- Fixed nut of the screw that jacks a subsea magnetic anchor off the steel. Datum: top of the deck plate, on the screw's axis.
- Screw: M20 x 2.5, stainless steel, turned by a robot wrist with up to 80 N m. It pushes the nut up, off the deck, with 14.9 kN.
- Deck: 25 mm hole; M8 bolts on a 56 mm circle at 0, 90, 180, 225 and 315°. The seat is 75 mm across.
- Upward stop: a 24 mm collar on the screw has its top at z = -18.5 in the middle position. It must rise at least 23.4 mm, and less than 25.5.
- Downward stop: a 30 mm hub has its underside at z = 46.5 in that position and should travel at least 15 mm.
- Grease may wash out in seawater.
- 60 a year.

A stainless screw in a stainless nut would gall once the grease is gone, so this nut is phosphor bronze. It is turned from a slug, and its bolt holes are drilled in a jig.

Both stops are part of its shape. A recess 25 mm wide and 6 deep in the underside lets the collar rise 24.5 mm, between the two limits. The boss ends at 30 mm, so the hub comes down 16.5 mm before it lands.

Between them are 24 mm of thread, or 9.6 turns. At about 78 mm² a turn, 14.9 kN presses the flanks with 20 MPa.

The thrust lifts the nut off its seat, so the five bolts carry it, at 3 kN each on average. They pass through a 7 mm flange that fills the 75 mm seat. The boss is 35 mm across, which leaves room for the bolt heads beside it. The upper edges are rounded to 1.5 mm.

The part in build123d (millimetres):

```python
"""Flange nut."""

import math
from build123d import *

SCREW_HOLE = 25
FLANGE_CHAMFER = 0.5
BOLT_CIRCLE = 56
SCREW_D = 20
NUT_RECESS = 6
NUT_D, NUT_T, NUT_BOSS_D, NUT_H, NUT_R = 75, 7, 35, 30, 1.5
NUT_HOLE = 8.5
NUT_THROUGH_ANGLES = [180, 225, 315, 0]
NUT_TAPPED_ANGLE = 90  # there is no room for a nut under the deck here, so this bolt is short and goes into a thread in the deck
LEAD_IN = 0.5
UP = (Align.CENTER, Align.CENTER, Align.MIN)


def polar(radius, angle, x=0, y=0):
    return x + radius * math.cos(math.radians(angle)), y + radius * math.sin(math.radians(angle))


def bolt_circle(angles, x=0, y=0):
    return [polar(BOLT_CIRCLE / 2, a, x, y) for a in angles]


def rims(part, diameter):
    """The circular edges of this diameter."""
    return part.edges().filter_by(GeomType.CIRCLE).filter_by(lambda e: abs(2 * e.radius - diameter) < 0.001)


with BuildPart() as nut:
    Cylinder(NUT_D / 2, NUT_T, align=UP)
    Cylinder(NUT_BOSS_D / 2, NUT_H, align=UP)
    fillet([*rims(nut, NUT_BOSS_D), rims(nut, NUT_D).sort_by(Axis.Z)[-1]], NUT_R)
    chamfer(rims(nut, NUT_D).sort_by(Axis.Z)[0], FLANGE_CHAMFER)
    Hole(SCREW_D / 2)
    Cylinder(SCREW_HOLE / 2, NUT_RECESS, align=UP, mode=Mode.SUBTRACT)
    chamfer(rims(nut, SCREW_HOLE).sort_by(Axis.Z)[0], LEAD_IN)
    with Locations(*bolt_circle([*NUT_THROUGH_ANGLES, NUT_TAPPED_ANGLE])):
        Hole(NUT_HOLE / 2)

result = nut.part
```
